On the shaft of a small DC motor, this pinion drives the first gear of a robot's wheel drive at 4 to 1, at up to 10,500 rpm and with 3.7 mN·m at stall. The motor's mounting face is the datum: the 2 mm shaft ends at 6.5 and is knurled to 2.04 from 2.1 to 5.6, a housing wall fills the first 1.8, and the driven gear, of acetal, runs from 2.3 to 5.1 on an axis 13.75 away. That gear has 44 teeth of module 0.5, 20°, with a profile shift of -0.3. The gearbox is greased and closed, and needs 40,000 pinions a year.

The ratio gives 11 teeth, and the centre distance of 0.5 × (11 + 44) / 2 = 13.75 mm fits. So few teeth would be deeply undercut at the root, so the profile is shifted out by 0.3, which leaves little of that and matches the gear's shift inward.

The tip circle is 6.8 and the root circle 4.55, which leaves 1.27 mm of wall over the shaft. A plastic hub that thin would creep under a press fit and slip in time. Free-cutting brass keeps its grip on the knurl, carries heat away and runs well against acetal. The tooth force is only 3.7 / 2.75 = 1.3 N.

The blank is turned and reamed from bar, then hobbed while held on its bore, so the teeth run true to the shaft. At 3.5 long it covers the gear's whole width, with 0.2 over at one end and 0.5 at the other. Both mouths of the bore have a 0.2 chamfer. The knurl stands 0.02 proud of the bore all round, and a sharp mouth pressed over it first would scrape on it. With a chamfer at one end only, each pinion would have to be turned the right way before pressing; with two it goes on either way round, as its straight teeth are the same from either end. That leaves 3.1 of the bore's length to grip the knurl.

The model, in CadQuery:

```python
"""Motor pinion. Z = 0 is its end toward the motor, 2.1 from the motor's mounting face; Z points away from the motor."""

import math
import cadquery as cq

MODULE, SHIFT, BACKLASH = 0.5, 0.3, 0.05
MOTOR_TEETH = 11
PINION_L = 3.5
MOTOR_SHAFT_D = 2


def polar(radius, angle):
    return (radius * math.cos(math.radians(angle)), radius * math.sin(math.radians(angle)))


def tip_radius(teeth):
    return MODULE * (teeth / 2 + 1 + SHIFT)


def gear_outline(teeth):
    """Involute teeth of 20 degrees, one on +X; pinions are shifted out."""
    pitch, tip = MODULE * teeth / 2, tip_radius(teeth)
    base, root = pitch * math.cos(math.radians(20)), tip - 2.25 * MODULE
    involute = lambda r: math.tan(math.acos(base / r)) - math.acos(base / r)
    thick = MODULE * (math.pi / 2 + 2 * SHIFT * math.tan(math.radians(20))) - BACKLASH
    half = lambda r: math.degrees(thick / 2 / pitch + involute(pitch) - involute(max(r, base)))
    at = lambda r, side, k: polar(r, 360 * k / teeth + side * half(r))
    middle = (base + tip) / 2
    outline = cq.Workplane("XY").moveTo(*at(root, -1, 0))
    for k in range(teeth):
        outline = (
            outline.lineTo(*at(base, -1, k))
            .threePointArc(at(middle, -1, k), at(tip, -1, k))
            .lineTo(*at(tip, 1, k))
            .threePointArc(at(middle, 1, k), at(base, 1, k))
            .lineTo(*at(root, 1, k))
        )
        if k < teeth - 1:
            outline = outline.lineTo(*at(root, -1, k + 1))
    return outline.close()


pinion = gear_outline(MOTOR_TEETH).extrude(PINION_L)
pinion = pinion.faces(">Z").workplane(origin=(0, 0, PINION_L)).hole(MOTOR_SHAFT_D)

# the same chamfer at both mouths, so either end can go over the knurl first
around_bore = cq.selectors.BoxSelector((-1.1, -1.1, -1), (1.1, 1.1, PINION_L + 1), boundingbox=True)
pinion = pinion.faces("|Z").edges(around_bore).chamfer(0.2)

result = pinion
```
